In a mains appliance, this part carries blower, dosing pump and cleaner bottle over a heater. Datum: the blower's axis, z 0 at the heater duct's top; x right, y rear.

- Four posts at (−111, −84, −77), (−108, 60, −77), (−29, 51, −135), (26, −37, −135).
- Blower motor, 58 mm across: two M4 studs 44 apart along x, face at z −16, hanging below. Wheel 74 across, z 6 to 30. Air enters from below and leaves down the duct, x −8 to 51, y −93 to −49, less its rear left corner.
- Dosing pump at (−78, −60, 10): screws 48 apart, 32 mm head below.
- Bottle at (−79, 14): 30 mm seal down to z −7, on a 3 mm probe. Spills must drain to (−86.5, 26, −146).
- Reader board, 44 × 1.6 mm, upright at y −33.
- Blower's lid, with the main board on it: underside at z 33, screws at (−42, −70), (2, −70), (−42, 38), (44, 38). The board's wires pass down at the rear, x −47 to 48, and at the front, x −48 to −32.
- Shell screws at z 8: rear, x −93 and −58; right, y −87 and 54. The shell's inside lies there at y 71.6 and x 54.3.
- Flame-retardant; about 1 kg carried. 30,000 a year.

One moulding can hold all these places true to each other. Glass-filled PBT of V0 grade stays stiff beside warm air and meets the fire demand.

It is a 3 mm plate at z 0, on four hollow legs that reach down to the posts; their screws go in from above. The blower's spiral wall stands on the plate, 30 mm high. The air inlet is a 58 mm hole, bridged by a 12 mm bar and two stand-offs that hold the motor 16 mm lower, so the incoming air cools it. A spigot under the outlet enters the duct.

The bottle drops into a round socket with the probe sunk in its middle. Round it a 12 mm kerb holds what is spilt, and a fifth leg, with a 12.6 mm bore, takes both socket and kerb down to the drain point, away from the mains.

Slotted posts hold the reader board. Lugs at the rear and right edges take the shell's screws; only their holes need slides. Legs and bosses are cored, to keep the walls even.

The part in FreeCAD (millimetres):

```python
"""Chassis.

The origin is the whole appliance's: the brief's datum lies at (-72, 262, 382), and the axes run the same way.
The cartridge is the cleaner bottle, which stands in a pocket of the shell; the needle is its probe; the tray bears the four posts.
"""

import math
import FreeCAD as App
import Part
from FreeCAD import Vector

WALL = 3
DRAFT = 0.6  # usual draft, degrees; legs and stud bores have a little less
ROOT_R = 0.8
SEAM_Z = 294  # foot of the shell
TOWER_REAR = 338
FLANK_LEAN = 1
TOWER_EDGE = 26
PANEL_X, PANEL_Y = (-170, -13), 163  # the shell's front, at its foot
CARTRIDGE_AT, CARTRIDGE_W, CARTRIDGE_D, CARTRIDGE_Z = (-151, 276), 46, 76, (390, 530)
TRAY_Z = 236
CHASSIS_Z, CHASSIS_T = 382, 3
CHASSIS_POSTS = ((-183, 178, 305), (-180, 322, 305), (-101, 313, 247), (-46, 225, 247))  # x, y and the height of their tops, where the legs end
KERB_H, DRIP_AT, DRIP_D = 12, (-158.5, 288), 12.6  # what is spilt into the cartridge's pocket stays inside a kerb and leaves down a hollow leg
DUCT_X, DUCT_Y, DUCT_SLANT = (-78.5, -22.5), (170.3, 212), ((-78.5, 179), (-41, 212))  # the slanted wall cuts off the rear left corner
FAN_AT = (-72, 262)
FAN_D = 74
SCROLL_H = 30
FAN_MOTOR_Z = 366
FAN_STUD_PITCH = 44
LID_SCREWS = ((-114, 192), (-70, 192), (-114, 300), (-28, 300))
SHELL_SCREW_Z, SHELL_SCREWS_X, SHELL_SCREWS_Y = 390, (-165, -130), (175, 316)
DOSER_AT, DOSER_EARS, DOSER_Z = (-150, 202), 48, 392
BOARD_T = 1.6
READER_W = 44
READER_Y = 229


def tan(degrees):
    return math.tan(math.radians(degrees))


def polar(radius, degrees, about=(0, 0)):
    return about[0] + radius * math.cos(math.radians(degrees)), about[1] + radius * math.sin(math.radians(degrees))


def outline(points, z=0):
    """A wire through corners (x, y) or (x, y, radius); a list [x, y] is the middle of an arc between its neighbours."""
    count = len(points)
    at = [Vector(p[0], p[1], z) for p in points]
    arrive, leave, middle, edges = list(at), list(at), {}, []
    for k, corner in enumerate(points):
        if len(corner) == 3 and corner[2] > 0:
            r = corner[2]
            back = (at[k - 1] - at[k]).normalize()
            ahead = (at[(k + 1) % count] - at[k]).normalize()
            half = back.getAngle(ahead) / 2
            arrive[k] = at[k] + back * (r / math.tan(half))
            leave[k] = at[k] + ahead * (r / math.tan(half))
            middle[k] = at[k] + (back + ahead).normalize() * (r / math.sin(half) - r)
    for k, corner in enumerate(points):
        after = (k + 1) % count
        if isinstance(corner, list):
            edges.append(Part.Arc(at[k - 1], at[k], at[after]).toShape())
            continue
        if k in middle:
            edges.append(Part.Arc(arrive[k], middle[k], leave[k]).toShape())
        if isinstance(points[after], tuple):
            edges.append(Part.LineSegment(leave[k], arrive[after]).toShape())
    return Part.Wire(edges)


def oblong(u, v, z, r=0):
    """A rectangle between the pairs u and v; r: one corner radius, or four from the first corner round."""
    radii = r if isinstance(r, tuple) else (r,) * 4
    return outline([(*corner, radius) for corner, radius in zip(((u[0], v[0]), (u[1], v[0]), (u[1], v[1]), (u[0], v[1])), radii)], z)


def span(middle, width):
    return middle - width / 2, middle + width / 2


def wider(pair, by):
    return pair[0] - by, pair[1] + by


def block(x, y, z, r=0, draft=0):
    """A rounded block, of full size at the first z and narrowing toward the second."""
    start = oblong(x, y, z[0], r)
    if not draft:
        return Part.Face(start).extrude(Vector(0, 0, z[1] - z[0]))
    inset = abs(z[1] - z[0]) * tan(draft)
    end = oblong(wider(x, -inset), wider(y, -inset), z[1], r - inset if r else 0)
    return Part.makeLoft([start, end], True, True)


def peg(at, d, length, way=Vector(0, 0, 1), draft=DRAFT):
    """A round boss or core pin, d across at its start and narrowing by the draft."""
    if draft:
        return Part.makeCone(d / 2, d / 2 - length * tan(draft), length, Vector(*at), way)
    return Part.makeCylinder(d / 2, length, Vector(*at), way)


def turned(points, at=(0, 0, 0)):
    """A profile of (radius, height) corners, revolved."""
    profile = Part.Face(outline(points)).rotated(Vector(0, 0, 0), Vector(1, 0, 0), 90)
    return profile.revolve(Vector(0, 0, 0), Vector(0, 0, 1), 360).translated(Vector(*at))


DOWN = Vector(0, 0, -1)
REARWARD = Vector(0, 1, 0)
RIGHT = Vector(1, 0, 0)
PILOT_D = 2.3
CLEAR_D = 3.3
BOSS_D = 6.4
FAN_STUDS = [(x, FAN_AT[1]) for x in span(FAN_AT[0], FAN_STUD_PITCH)]
DOSER_SCREWS = [(x, DOSER_AT[1]) for x in span(DOSER_AT[0], DOSER_EARS)]
CHASSIS_TOP = CHASSIS_Z + CHASSIS_T
LID_Z = CHASSIS_TOP + SCROLL_H
REAR_LEAN = 0.015  # of the shell's rear wall, a slope
SHELL_REAR = TOWER_REAR + 0.3 - (SHELL_SCREW_Z - SEAM_Z + 20) * REAR_LEAN  # outside of the shell at its screws
SHELL_RIGHT = PANEL_X[1] - (SHELL_SCREW_Z - SEAM_Z) * tan(FLANK_LEAN)
SHELL_SCREWS = [*((Vector(x, SHELL_REAR, SHELL_SCREW_Z), REARWARD) for x in SHELL_SCREWS_X), *((Vector(SHELL_RIGHT, y, SHELL_SCREW_Z), RIGHT) for y in SHELL_SCREWS_Y)]


def duct_plan(grow, z):
    """The outside of the duct's foot, or a line that far round it."""
    (x0, x1), (y0, y1) = DUCT_X, DUCT_Y
    plan = outline([(*corner, 3.5) for corner in ((x0, y0), (x1, y0), (x1, y1), *DUCT_SLANT[::-1])], z)
    return Part.Face(plan).makeOffset2D(grow)


def scroll(grow, z):
    """The blower's spiral with its outlet to the front."""
    r, front = FAN_D / 2 + 3 + grow, 183 - grow
    tongue = polar(r, -72, FAN_AT)
    return outline([(tongue[0] - 1.4 * grow, front, 2 + grow), (FAN_AT[0] + r + 9, front, 2 + grow), (FAN_AT[0] + r + 9, FAN_AT[1]), list(polar(r + 6, 90, FAN_AT)), (FAN_AT[0] - r - 3, FAN_AT[1]), list(polar(r + 1.4, -126, FAN_AT)), (tongue[0] - 1.4 * grow, tongue[1])], z)


top, rear, right = CHASSIS_TOP, SHELL_REAR - WALL - 0.15, SHELL_RIGHT - WALL - 0.1
front, (cx, cy) = PANEL_Y + 5, CARTRIDGE_AT
socket = CARTRIDGE_Z[0] - 15
plate_radii = (2, 2, 2, TOWER_EDGE - WALL)


def on_level(shape, z):
    """The edges that lie at a height, without the plate's own rim."""
    rim = oblong((-193.5, right), (front, rear), z, plate_radii)
    return [e for e in shape.Edges if abs(e.BoundBox.ZMin - z) < 0.01 and abs(e.BoundBox.ZMax - z) < 0.01 and e.distToShape(rim)[0] > 0.01]


chassis = block((-193.5, right), (front, rear), (CHASSIS_Z, top), plate_radii)

# On the plate: the scroll, the kerb round the shell's pocket, and bosses for the scroll's lid and the dosing pump
outside, inside = (Part.makeLoft([scroll(low, top), scroll(high, LID_Z)], True, True) for low, high in ((2.4, 2.05), (-0.15, 0.2)))
kerb, pool = (block(span(cx, CARTRIDGE_W + 7.6 + 2 * t), span(cy, CARTRIDGE_D + 7.6 + 2 * t), (top, top + KERB_H), 8.7 + t, draft) for t, draft in ((1.9, DRAFT), (0, -DRAFT)))
chassis = chassis.multiFuse([outside.cut(inside), kerb.cut(pool), *(peg((*at, top), BOSS_D + 0.6, SCROLL_H) for at in LID_SCREWS), *(peg((*at, top), BOSS_D + 0.2, DOSER_Z - top) for at in DOSER_SCREWS)])
chassis = chassis.makeFillet(ROOT_R, on_level(chassis, top))

# Under it: hollow legs, screwed to the tray, and the blower motor's seat
legs = [peg((x, y, CHASSIS_Z), 15.4, CHASSIS_Z - z, DOWN, 0.55) for x, y, z in CHASSIS_POSTS]
studs = [peg((*at, CHASSIS_Z), 8.6, CHASSIS_Z - FAN_MOTOR_Z, DOWN) for at in FAN_STUDS]

# Socket for the cartridge's neck, with the needle's seat, and the leg that drains both it and the kerb; the cartridge's vent breathes through it
neck = turned([(0, socket - 9), (3.6, socket - 9), (3.7, socket - 2.5), (17.8, socket - 2.5), (18, top), (0, top)], (cx, cy, 0))
drain = peg((*DRIP_AT, CHASSIS_Z), DRIP_D + 4.6, CHASSIS_Z - TRAY_Z, DOWN, 0.55)
chassis = chassis.multiFuse([*legs, *studs, neck, drain]).removeSplitter()
roots = on_level(chassis, CHASSIS_Z)
roots += [e for e in on_level(chassis, socket - 2.5) if e.Curve.Radius < 17]  # not the socket's outer edge
roots += [e for e in chassis.Edges if socket - 2 < e.CenterOfMass.z < CHASSIS_Z - 1 and type(e.Curve) != Part.Line]  # where the drain leaves the socket's side
chassis = chassis.makeFillet(ROOT_R, roots)

bores = [peg((x, y, top), 11.6, top - z - 2.5, DOWN, 0.55) for x, y, z in CHASSIS_POSTS]
bores = [bore.makeFillet(ROOT_R, [min(bore.Edges, key=lambda e: e.CenterOfMass.z)]) for bore in bores]
chassis = chassis.cut([*bores, *(peg(at, CLEAR_D, 3, draft=0) for at in CHASSIS_POSTS)])
chassis = chassis.cut(turned([(0, socket - 9), (1.53, socket - 9), (1.53, socket), (15.3, socket, ROOT_R), (15.5, top - 0.6), (16.1, top), (0, top)], (cx, cy, 0)))
chassis = chassis.cut(peg((*DRIP_AT, top), DRIP_D, top - TRAY_Z, DOWN, 0.55))
chassis = chassis.cut([peg((*at, LID_Z), PILOT_D, 10, DOWN, 0) for at in LID_SCREWS] + [peg((*at, CHASSIS_Z), 3, SCROLL_H - 9) for at in LID_SCREWS])

# Air inlet, bridged by the motor's seat; outlet with its spigot in the duct
inlet = peg((*FAN_AT, CHASSIS_Z), FAN_D - 16, CHASSIS_T, draft=0)
chassis = chassis.cut(inlet.cut(block(span(FAN_AT[0], FAN_D), span(FAN_AT[1], 12), (CHASSIS_Z, top))))
chassis = chassis.cut([peg((*FAN_AT, top), 7, CHASSIS_T, DOWN, 0), *(peg((*at, top), 4.6, top - FAN_MOTOR_Z, DOWN, 0.5) for at in FAN_STUDS)])
spigot = duct_plan(-0.8, CHASSIS_Z).extrude(DOWN * 3).cut(duct_plan(-2.6, CHASSIS_Z).extrude(DOWN * 3))
chassis = chassis.fuse(spigot).removeSplitter()
outlet = duct_plan(-2.6, CHASSIS_Z).extrude(Vector(0, 0, CHASSIS_T))
chassis = chassis.cut(outlet.common(block((-58.4, 0), (184.2, DUCT_Y[1]), (CHASSIS_Z, top), 2)))

# Dosing pump's opening; slots for the reader board; lugs for the shell's screws
chassis = chassis.cut([block(span(DOSER_AT[0], 35), (DOSER_AT[1] - 17.5, DOSER_AT[1] + 22), (CHASSIS_Z, top), (12, 12, 3, 3)), *(peg((*at, DOSER_Z), PILOT_D, 8.8, DOWN, 0) for at in DOSER_SCREWS)])
slot = block(span(cx, READER_W + 0.8), wider((READER_Y - BOARD_T, READER_Y), 0.35), (top + 20, top), 0, DRAFT)
holders = [block(span(x, 5.5), span(READER_Y - BOARD_T / 2, 6), (top, top + 20), 1, DRAFT).cut(slot) for x in span(cx, READER_W)]
lug = (top, SHELL_SCREW_Z + 3.2)
lugs = [block(span(x, 6), (rear - 9.5, rear), lug, 1, DRAFT) for x in SHELL_SCREWS_X] + [block((right - 9.5, right), span(y, 6), lug, 1, DRAFT) for y in SHELL_SCREWS_Y]
chassis = chassis.multiFuse(holders + lugs).removeSplitter()
chassis = chassis.cut([peg(at - way * 2, PILOT_D, 9, way * -1, 0) for at, way in SHELL_SCREWS])

# Ways for the wires
chassis = chassis.cut([block((-119, -24), (322, rear + 5), (CHASSIS_Z, top), 2), block((-120, -104), (front + 3, 184), (CHASSIS_Z, top), 3)])

result = chassis.removeSplitter()
Part.show(result)
```
